A laboratory cabinet 650 mm deep needs its left outer wall, which also carries about half of the loaded cabinet's 150 kg down to the base. With heights from the floor and depths from the cabinet's front, the wall's outer face lies 330 mm from the middle. It stands on a base whose top is at 83 mm and whose edge lies 6 mm further in.

A lid rests on it at 1349, with screws 12 mm in from the outer face at depths 40, 325 and 610. A flat back cover closes against it at depth 650, with screws 12 mm in at heights 120, 470, 820 and 1170. Two front panels, one above the other, and the floor, back and top of the foamed case are welded to its inside by their own 20 mm flanges. Foam bonds to its inside from 363 to 1193. Above 1194 lie live electronics that need air, yet a 12 mm test finger must stay out. The yearly need is 1000.

Half the loaded cabinet's weight is only some 740 N over a 650 mm long wall, and foam backs most of the sheet. So 1 mm DC01 steel is enough, powder coated after welding.

Three flanges, each 20 mm deep, join it to the base, the lid and the back cover; the front edge needs none, since the front panels bring theirs. The bottom one sits on the base and overlaps it by 14 mm. The top one takes the lid's screws and the rear one the cover's, in 3.2 mm pilot holes for 4.2 mm tapping screws. The rear flange stops 2 mm short of the panel's top and bottom, so the corners fold without colliding.

Air passes through 32 upright slots, 4 × 68 mm, with 87 cm² of opening in all. Four millimetres keeps the test finger out. The repeated slots suit a turret punch with one tool; their 15 mm pitch leaves 11 mm webs, and they end 24 mm below the panel's top.

CAD program (CadQuery, mm):

```python
"""Left side."""

import cadquery as cq

W, D, H = 660, 650, 1350
T = 1
LIP = 20
OUT = W / 2
TOP = H - T
BASE_Z = 83
SCREW_X = OUT - 12
PILOT = 3.2
VENT, VENT_PITCH, VENT_Y, VENT_Z, VENTS = (4, 68), 15, 530, 1291, 32
LID_SCREWS = [(-SCREW_X, y) for y in (40, D / 2, D - 40)]
COVER_SCREWS = [(-SCREW_X, z) for z in (120, 470, 820, 1170)]
REACH = 6


def bent_block(origin, size, edges, radius):
    """Block from its low corner, with the bend edges rounded."""
    return (
        cq.Workplane("XY", origin=origin)
        .box(*size, centered=False)
        .edges(edges)
        .fillet(radius)
    )


# Side wall with its top and bottom lips
height = TOP - BASE_Z
bends = "|Y and <X"
wall = bent_block((-OUT, 0, BASE_Z), (LIP, D - 2 * T, height), bends, 2 * T).cut(
    bent_block((-OUT + T, 0, BASE_Z + T), (LIP, D - 2 * T, height - 2 * T), bends, T)
)

# Side wall with its back lip
height = TOP - BASE_Z - 4 * T
bends = "|Z and <X and >Y"
back = bent_block((-OUT, 0, BASE_Z + 2 * T), (LIP, D, height), bends, 2 * T).cut(
    bent_block((-OUT + T, 0, BASE_Z + 2 * T), (LIP, D - T, height), bends, T)
)

vents = (
    cq.Workplane("YZ", origin=(-OUT, 0, 0))
    .pushPoints([(VENT_Y - k * VENT_PITCH, VENT_Z) for k in range(VENTS)])
    .rect(*VENT)
    .extrude(REACH, both=True)
)
lid_holes = (
    cq.Workplane("XY", origin=(0, 0, TOP))
    .pushPoints(LID_SCREWS)
    .circle(PILOT / 2)
    .extrude(REACH, both=True)
)
cover_holes = (
    cq.Workplane("XZ", origin=(0, D, 0))
    .pushPoints(COVER_SCREWS)
    .circle(PILOT / 2)
    .extrude(REACH, both=True)
)

result = wall.union(back).cut(vents).cut(lid_holes).cut(cover_holes)
```
